This part closes the tool end of a spindle's bearing housing, holds the bearings' outer rings in, and keeps wood dust out.

Datum: the housing's end face.
- Housing: 90 mm across, bore 68 mm, six M4 threads on a 76 mm circle.
- The outer ring's face lies 3 mm inside, flat from 61.6 to 66 mm diameter. This depth varies by some hundredths between bearing sets, yet the ring must always be clamped.
- A lock nut turns inside at 24,000 rpm: 61 mm across from 1.5 mm inside to 8 mm outside, then 50 mm across to 23 mm outside. Nothing may rub.
- Spanner flats on the shaft begin 24 mm outside and stay reachable.
- Axial cutting force: 300 N either way.

We need 2,000 a year.

The ring must be clamped, not just enclosed, so a 3 mm spigot presses on it. It is ground for each bearing set so that 0.02 mm stays open under the flange; the six M4 screws close that gap and load the ring. The spigot is 67.96 mm across and enters the 68 mm bore.

Inside, a 62 mm bore passes the nut's collar with 0.5 mm a side, and a step follows 0.5 mm beyond it. From there a 50.5 mm bore, 11.5 mm long, surrounds the nut's sleeve with 0.25 mm a side: a long, narrow path for dust, without contact. A tapered boss gives that length, ending 20 mm out, short of the flats. The flange is 86 mm across and 15 mm thick, so screw heads sink into counterbores 4.5 mm deep. Turned from both sides in steel C45, then nickel plated.

The part in CadQuery (millimetres):

```python
"""Front cap."""

import cadquery as cq

CLEAR = {4: 4.5, 5: 5.5}
FRONT_OD = 68
FRONT_ABUTMENT = 62
SLIP = 0.04
SEAL_GAP = 0.5
CAP_D, CAP_T, CAP_BOSS_ROOT, CAP_BOSS_D, CAP_BOSS_H = 86, 15, 68, 62, 5
CAP_SPIGOT, CAP_CIRCLE, CAP_ANGLES, CAP_BORE_M4 = 3, 76, range(0, 360, 60), (7.5, 4.5)
CAP_GAP = 0.02  # the spigot is ground to suit the measured bearing set; the screws close this gap and clamp the outer rings by it
LOCK_D = 50
LOCK_COLLAR_TO = 11

CAP_FLOOR = CAP_SPIGOT - LOCK_COLLAR_TO - SEAL_GAP

cap_r = CAP_D / 2
spigot_r = (FRONT_OD - SLIP) / 2
bore_r = (LOCK_D + SEAL_GAP) / 2
boss_z = -CAP_T - CAP_BOSS_H

cap = (
    cq.Workplane("XZ")
    .polyline([
        (bore_r + 0.3, boss_z),
        (CAP_BOSS_D / 2, boss_z),
        (CAP_BOSS_ROOT / 2, -CAP_T),
        (cap_r - 0.5, -CAP_T),
        (cap_r, -CAP_T + 0.5),
        (cap_r, -CAP_GAP - 0.3),
        (cap_r - 0.3, -CAP_GAP),
        (spigot_r, -CAP_GAP),
        (spigot_r, CAP_SPIGOT - 0.3),
        (spigot_r - 0.3, CAP_SPIGOT),
        (FRONT_ABUTMENT / 2, CAP_SPIGOT),
        (FRONT_ABUTMENT / 2, CAP_FLOOR),
        (bore_r, CAP_FLOOR),
        (bore_r, boss_z + 0.3),
    ])
    .close()
    .revolve(360, (0, 0, 0), (0, 1, 0))
)

# screw holes, counterbored from the outer face
outer_face = cq.Workplane(cq.Plane(origin=(0, 0, -CAP_T), xDir=(1, 0, 0), normal=(0, 0, -1)))
cap = (
    cap.copyWorkplane(outer_face)
    .polarArray(CAP_CIRCLE / 2, 0, 360, len(CAP_ANGLES))
    .cboreHole(CLEAR[4], CAP_BORE_M4[0], CAP_BORE_M4[1], CAP_T)
)

result = cap
```
